- Seats the servo that turns a robot's head on the flat top deck of its trunk.
- Datum: the servo's vertical axis, on the deck's top face.
- Servo: flanges 35.6 wide, from 8 ahead of the axis to 38.6 behind. M2.5 nuts, 3.5 deep, at 15 either side, 5 ahead and 29 behind. Between the flanges the case is 24.6 wide, from 12 ahead to 33 behind, and hangs 3.25 below them.
- Deck: matching holes; M2.5 x 12 screws come from below, their heads bearing 3.6 under its top.
- A cable opening in the deck begins 42 behind the axis.
- The servo stalls at 2.3 N m; falls also jolt the head.
- Annual number: 5.

The servo can't stand on the flat deck by its flanges, because its case hangs 3.25 mm below them. This block fills the difference. It is a small ABS print with its underside on the bed and no supports.

Its thickness comes from the case and the screws. The recess needs 3.55 mm with play, and 5 mm leaves a floor of 1.45 mm below it. The 12 mm screws then pass 3.6 mm of deck and 5 mm of block, and still grip 3.4 mm of the 3.5 mm nuts.

The outline of 37.6 x 51.6 mm follows the flanges with 1 mm to spare at the sides and tail, and ends 39.6 mm behind the axis, short of the cable opening. The recess is open at the front, so only the two sides and the tail bear. The four screws clamp block and servo to the deck together, and the block needs no fastening of its own.

The model, in CadQuery:

```python
"""Neck block, placed as in the trunk: the servo's axis stands at x = 0, y = -10, the deck's top face lies at z = 247, and +y is backward."""

import cadquery as cq

BOTH = (-1, 1)
NECK_Y = -10


class MX28:
    depth = 17.75
    body = 12.3
    nose = 12
    body_tail = 33
    width = 17.8
    tail = 38.6
    flange = 14.5
    column = 15
    rows = (5, -12, -29)


PLAY = 0.3  # a side, round a servo or any other unit in a printed pocket
UPPER_DECK = (242, 247)
NECK_BLOCK = 5
PAN_SERVO_Z = UPPER_DECK[1] + NECK_BLOCK + MX28.flange


def flange_holes(servo, rows):
    """Screw holes of a servo's flange, seen on its face with the tail toward -v."""
    return [(s * servo.column, servo.rows[k]) for s in BOTH for k in rows]


def case_room(servo, height):
    """The raised middle of a servo's face, which a plate on its flanges must clear."""
    low, high = -servo.body_tail - PLAY, servo.nose + 4
    return (
        cq.Workplane("XY")
        .center(0, (low + high) / 2)
        .rect(2 * (servo.body + PLAY), high - low)
        .extrude(height)
    )


def tail_back(points, x=0, y=0):
    """Flange points of a servo that stands on end at (x, y) with its tail toward +y."""
    return [(x + u, y - v) for u, v in points]


CASE_CLEAR = 2.8
NECK_HOLES = tail_back(flange_holes(MX28, (0, 2)), 0, NECK_Y)

bottom, top = UPPER_DECK[1], UPPER_DECK[1] + NECK_BLOCK
front, back = NECK_Y - MX28.nose, NECK_Y + MX28.tail + 1
pocket_floor = PAN_SERVO_Z - MX28.depth - PLAY

neck = (
    cq.Workplane("XY", origin=(0, (front + back) / 2, bottom))
    .rect(2 * (MX28.width + 1), back - front)
    .extrude(NECK_BLOCK)
    .edges("|Z")
    .fillet(3)
    .copyWorkplane(cq.Workplane("XY", origin=(0, 0, top)))
    .pushPoints(NECK_HOLES)
    .hole(CASE_CLEAR)
)
pocket = (
    case_room(MX28, top - pocket_floor)
    .rotate((0, 0, 0), (0, 0, 1), 180)
    .translate((0, NECK_Y, pocket_floor))
)

result = neck.cut(pocket)
```
